Two identical keys set the power of an induction heater; that makes 400 a year, without a mould. Each passes a finger's push from a clear panel film to a small switch.

Take depths from the front of the panel plate, 1.52 mm thick, on the key's axis. The plate's opening is 19.8 mm square with 2.9 mm corners, and the second key sits 21.5 mm below the first. The film is 0.125 mm thick, unbroken, and its underside lies 0.25 mm in front of the plate; it is stuck down right up to the opening. The switch has a round plunger of 3.5 mm, whose end face, 3.2 mm across, is at a depth of 2.5 mm, and a body that begins at 8.3 mm. It clicks at 1.6 N and travels 0.25 mm.

The key must not come out through the opening if the film is ever cut. Somebody leaning on the panel can put 50 N on one key. Operators wear wet gloves.

Only a 12 mm square pad in the middle of the key touches the film; the face round it lies 0.5 mm lower. The film then has 3.9 mm on each side in which to flex by 0.25 mm. Under a full 19 mm face it would have only 0.4 mm, and would resist the finger.

The key is milled from ABS, which cuts cleanly and needs no mould. A 7 mm stem behind it has a 3.44 mm socket, 3 mm deep, which presses onto the 3.5 mm plunger and bottoms on its end. The switch thus carries the key and returns it. At 50 N the socket's floor bears 50 / 8.0 = 6.2 MPa.

Ears of 3 mm on the left and right keep the key behind the plate. There are none above and below, since only 2.5 mm separates the two keys. At rest the ears stand 0.5 mm behind the plate, so they never hold the key off the film.

The model, in CadQuery:

```python
"""Key. z = 0 is the front of the panel plate and z points at the operator, so that depths are negative; y is up."""

import cadquery as cq

T = 1.52  # the panel plate's thickness
OVERLAY_T = 0.25
KEY_FLOAT = 0.5
KEY_W = 19
KEY_R = 2.5
KEY_PAD = 12
KEY_PAD_H = 0.5
LENS_EAR, LENS_T, SMALL_R = 3, 3, 1  # LENS_T: from the face to the ears' back, before KEY_FLOAT is added
LENS_BACK = OVERLAY_T - LENS_T
POST_L = 12  # depth of the switch's foot
TACT_H = 9.5
KEY_STEM_D, KEY_SOCKET_D, KEY_SOCKET = 7, 3.44, 3  # pressed on the switch's plunger, and captive by its ears
KEY_END = TACT_H - POST_L - KEY_SOCKET
UP = (True, True, False)


def lens(wide, high, r, gap=0):
    """Its face is level with the film's underside; an ear on each side lies gap behind the plate."""
    face = (
        cq.Workplane("XY", origin=(0, 0, -T - gap))
        .box(wide, high, gap + T + OVERLAY_T, centered=UP)
        .edges("|Z")
        .fillet(r)
    )
    ears = (
        cq.Workplane("XY", origin=(0, 0, LENS_BACK - gap))
        .box(wide + 2 * LENS_EAR, high, -T - LENS_BACK, centered=UP)
        .edges("|Z")
        .fillet(SMALL_R)
    )
    return face.union(ears)


# only its pad meets the face film, which flexes round it
pad_plane = cq.Workplane("XY", origin=(0, 0, OVERLAY_T - KEY_PAD_H))
pad = pad_plane.box(KEY_PAD, KEY_PAD, KEY_PAD_H, centered=UP).edges("|Z").fillet(SMALL_R)
relief = pad_plane.box(KEY_W, KEY_W, KEY_PAD_H, centered=UP).cut(pad)

stem_plane = cq.Workplane("XY", origin=(0, 0, KEY_END))
stem = stem_plane.circle(KEY_STEM_D / 2).extrude(LENS_BACK - KEY_FLOAT - KEY_END)
socket = stem_plane.circle(KEY_SOCKET_D / 2).extrude(KEY_SOCKET)

key = lens(KEY_W, KEY_W, KEY_R, KEY_FLOAT).cut(relief).union(stem).cut(socket)

result = key
```
